This part joins an outdoor fuse to a pole's crossarm.

- Datum: the flat rear face of the fuse's clamp, which is parallel to the fuse's post. The part is welded square to it.
- The clamp's two M8 nuts sit on the same face at 68 mm centres, with 16 mm washers.
- The crossarm face is level while the post leans outward by 30°.
- Two M12 bolts at 35 mm centres, one behind the other; the nearer is about 47 mm behind the datum.
- Worst load: a falling fuse holder bends the part with about 55 Nm for an instant (estimate). The stick gives about 35 Nm.
- Rain and salt, for decades.
- Quantity: 20,000 a year.

Bending decides the section. The nut washers leave 52 mm between them, so a 40 mm bar fits with 6 mm to spare on each side. At 6 mm thick its full section takes 55,000/240 = 229 MPa. Across a 12.5 mm bolt hole only 27.5 mm is left, and the same moment would give 55,000/165 = 333 MPa. S235 would yield there; S355 holds.

The bar leaves the clamp straight for about 11 mm, which keeps the weld away from the bend. It then cranks by 30°, the whole of the post's lean, so the crossarm end lies flat on the crossarm; with a crank of 15° it would still rise by 15° toward the pole. The cranked length (BRACKET_L) is 90 mm, which puts the nearer bolt at 14 + 38 cos 30° = 47 mm; 86 mm would bring it in to 43 mm. The inside radius is 9 mm, one and a half thicknesses, so the plate bends without cracking.

Two 12.5 mm holes pass the M12 bolts, the last one 17 mm from the end. The free corners are rounded at 8 mm. It is pierced, trimmed and bent in a progressive die, then galvanised after welding.

The part in build123d (millimetres):

```python
"""Bracket."""

from math import cos, radians, sin
from build123d import *

BRACKET_W = 40
BRACKET_T = 6
BRACKET_R = 9
BRACKET_ROOT, BRACKET_L, BRACKET_ANGLE, BRACKET_CORNER = 14, 90, 30, 8  # the angle is the post's lean
MOUNT_HOLE, MOUNT_PITCH, MOUNT_END = 12.5, 35, 17


def at(point):
    return Pos(point[0], 0, point[1])


def along(point, length, angle):
    return point[0] + length * cos(radians(angle)), point[1] + length * sin(radians(angle))


def strip(middle, thickness, radius):
    """The edge view of bent sheet, from its middle line and inside radius."""
    with BuildSketch() as section:
        with BuildLine():
            FilletPolyline(*middle, radius=radius + thickness / 2)
        trace(line_width=thickness)
    return section.sketch


knee = (-BRACKET_ROOT, -BRACKET_T / 2)
tip = along(knee, -BRACKET_L, BRACKET_ANGLE)
with BuildPart() as part:
    with BuildSketch(Plane.XZ):
        add(strip([(0, knee[1]), knee, tip], BRACKET_T, BRACKET_R))
    extrude(amount=BRACKET_W / 2, both=True)
    fillet(part.faces().sort_by(Axis.X)[0].edges().sort_by(SortBy.LENGTH)[:2], BRACKET_CORNER)
    with Locations(at(tip) * Rot(0, -BRACKET_ANGLE, 0)), Locations((MOUNT_END, 0), (MOUNT_END + MOUNT_PITCH, 0)):
        Hole(MOUNT_HOLE / 2)

result = part.part
```
